A ball-screw slide on an outdoor robot needs a lid that keeps rain, grit and fingers off its screw while the carriage runs through.

Take the motor end of the slide's channel as x = 0 and its back as z = 0.
- The channel is 800 mm long, with walls 80 mm apart outside and 72 mm inside, up to z = 56.
- End blocks stand beyond both ends, 22 mm long at the motor and 16 mm at the tail, with tops at z = 78.5 and M4 threads at x = -11 and 808, y = ±15. From x = -22 outward the motor's coupling housing rises to z = 95.
- Inside, the carriage is 68 mm wide, and moving parts reach z = 76.
- It leaves by a neck on each side between z = 58 and 62, then rises outside from y = ±42 to z = 84, where the next machine part lies across.
- The side openings may be 8 mm high at most. Self-adhesive lips with a 6 mm foot go on the lid's inner sides.
- Make 20 a year.

The cover has to pass between a carriage at y = ±34 and its outer wings at ±42, so thin sheet suits it. I fold 1.5 mm 5052-H32 into a shallow channel 75 mm wide, then coat it. Its skirts stand 2 mm clear of the carriage inside and 4.5 mm clear of the wings.

The skirts end at z = 64. That leaves 2 mm over the neck and a slot of exactly 8 mm above the wall, and gives the lips a flat to stick to. The top is at z = 80, 4 mm under whatever lies across the wings.

Only the ends can carry it. The skirts stop 1 mm inside the channel's ends, and flat tabs 66 mm wide run on over the end blocks to four M4 screws. The folded section has a second moment of about 2,800 mm⁴, so its own weight sags it 0.1 mm. A hand pressing with 20 N bends it 1.2 mm more. The moving parts under the top are 2.5 mm away, but the neck is only 2 mm under the skirts, so 0.7 mm is left there.

CAD program (FreeCAD, mm):

```python
"""Y cover."""

import math
import FreeCAD as App
import Part
from FreeCAD import Vector

DOWN = Vector(0, 0, -1)
CLEAR = {3: 3.4, 4: 4.5, 5: 5.5, 6: 6.6, 8: 9, 10: 11}
STROKE = {"X": 1000, "Y": 600, "Z": 350}  # what the controller uses
OVERTRAVEL = 15
BASE_W = 80
BASE_WALL = 4
CARRIAGE_L = 128
WING_Z = 58
NECK_T = 4
NECK_PLAY = 2
NUT_BRACKET_T = 12
MOTOR_BUFFER_H = 10
TAIL_BUFFER_H = 20
BEARING_BLOCK_T = 22
TAIL_BLOCK_T = 16
COVER_T, COVER_TOP, COVER_BOLTS = 1.5, 80, 15
END_BLOCK_H = COVER_TOP - COVER_T
WALL_Y = BASE_W / 2 - BASE_WALL  # the inside of the base's walls and of the cover's skirts
COVER_LOW = WING_Z + NECK_T + NECK_PLAY
HOME = MOTOR_BUFFER_H + OVERTRAVEL + CARRIAGE_L // 2  # the carriage's middle where the stroke begins
TAIL_ROOM = OVERTRAVEL + NUT_BRACKET_T + TAIL_BUFFER_H  # behind the carriage where it ends
BASE_L = {axis: HOME + stroke + CARRIAGE_L // 2 + TAIL_ROOM for axis, stroke in STROKE.items()}


def bore(shape, spots, way, d, depth):
    return shape.cut([Part.makeCylinder(d / 2, depth, spot, way) for spot in spots])


def slab(xs, ys, zs):
    return Part.makeBox(xs[1] - xs[0], ys[1] - ys[0], zs[1] - zs[0], Vector(xs[0], ys[0], zs[0]))


def both(half):
    return (-half, half)


def folded(x, half, low, top, t, r):
    """Section of a folded sheet: a channel, open at the bottom, with r inside its bends."""
    bend_y, bend_z = half - r - t, top - r - t
    c = math.cos(math.radians(45))

    def line(a, b):
        return Part.LineSegment(Vector(x, *a), Vector(x, *b)).toShape()

    def bend(side, radius):
        return Part.Arc(
            Vector(x, side * (bend_y + radius), bend_z),
            Vector(x, side * (bend_y + radius * c), bend_z + radius * c),
            Vector(x, side * bend_y, bend_z + radius),
        ).toShape()

    return Part.Face(Part.Wire([
        line((half, low), (half, bend_z)),
        bend(1, r + t),
        line((bend_y, top), (-bend_y, top)),
        bend(-1, r + t),
        line((-half, bend_z), (-half, low)),
        line((-half, low), (-half + t, low)),
        line((-half + t, low), (-half + t, bend_z)),
        bend(-1, r),
        line((-bend_y, top - t), (bend_y, top - t)),
        bend(1, r),
        line((half - t, bend_z), (half - t, low)),
        line((half - t, low), (half, low)),
    ]))


def cover_screws(axis):
    return [Vector(x, y, COVER_TOP) for x in (-BEARING_BLOCK_T / 2, BASE_L[axis] + TAIL_BLOCK_T / 2) for y in both(COVER_BOLTS)]


def slide_cover(axis):
    half, low, flat = WALL_Y + COVER_T, COVER_LOW, WALL_Y - COVER_T
    cover = folded(1, half, low, COVER_TOP, COVER_T, COVER_T).extrude(Vector(BASE_L[axis] - 2, 0, 0))
    tabs = slab((1 - BEARING_BLOCK_T, BASE_L[axis] + TAIL_BLOCK_T), both(flat - COVER_T), (END_BLOCK_H, COVER_TOP))  # tabs on the end blocks
    cover = cover.fuse(tabs).removeSplitter()
    return bore(cover, cover_screws(axis), DOWN, CLEAR[4], COVER_T)


result = slide_cover("Y")
Part.show(result)
```
